Design one windscreen wiper for a 1:76 model bus, 12,000 a year. It is fixed, and only has to look fine and sit at the right angle.

Looking at the nose from the front, take the pivot as datum, in the plane of its round seat, 2.3 mm across. A square pin stands there, 0.6 mm high and 0.95 mm wide at its foot over the paint, tapering outward. The windscreen's lower edge is 1.7 mm above the pivot, and the glass comes within 0.2 mm of the seat's plane from behind.

The blade should lie nearly level in front of the glass, to the left of the pivot and about 11 mm long. The other wiper's blade, 0.5 mm wide, runs from 16.6 mm left and 4.1 mm up to 6.6 mm left and 2.7 mm up. Stay clear of it. Black finish.

At this scale a moulded arm would be far too thick, so I blank the wiper from 0.3 mm brass strip. It stays flat, which keeps it in front of the seat's plane and off the glass.

The arm is 0.45 mm wide and the blade 0.5 mm, both wider than the sheet is thick, so that they can be blanked. The blade runs from 12 mm left and 4.3 mm up to 1.3 mm left and 3.6 mm up. It passes the other blade with about 0.3 mm between edges. The arm joins it nearer the end by the pivot.

The eye is 2.3 mm across, like the seat, with a 1.0 mm square hole. Black paint, about 25 µm on each face, closes the hole to 0.95 mm. The eye therefore slides easily over the tapered pin and wedges at its foot, where a drop of glue holds it. The square sets the angle without a jig.

The model, in FreeCAD:

```python
"""Near wiper."""

import FreeCAD as App
import Part
from FreeCAD import Vector

WIPER_T, WIPER_W, WIPER_EYE = 0.3, 0.45, 2.3  # wide enough to blank
WIPER_HOLE = 1
NEAR_BLADE, NEAR_ARM = [(-12, 4.3), (-1.3, 3.6)], 0.7  # ends from the pivot; where along it the arm meets it


def stroke(start, end, width):
    """A band of even width along a line."""
    along = (end - start).normalize() * (width / 2)
    side = Vector(-along.y, along.x, 0)
    outline = Part.Wire([
        Part.LineSegment(start - side, end - side).toShape(),
        Part.Arc(end - side, end + along, end + side).toShape(),
        Part.LineSegment(end + side, start + side).toShape(),
        Part.Arc(start + side, start - along, start - side).toShape(),
    ])
    return Part.Face(outline).extrude(Vector(0, 0, WIPER_T))


start, end = [Vector(*point, 0) for point in NEAR_BLADE]
pivot = Vector(0, 0, 0)

eye = Part.makeCylinder(WIPER_EYE / 2, WIPER_T)
arm = stroke(pivot, start + (end - start) * NEAR_ARM, WIPER_W)
blade = stroke(start, end, WIPER_W + 0.05)
hole = Part.makeBox(WIPER_HOLE, WIPER_HOLE, WIPER_T, Vector(-WIPER_HOLE / 2, -WIPER_HOLE / 2, 0))

result = eye.fuse(arm).fuse(blade).cut(hole).removeSplitter()
Part.show(result)
```
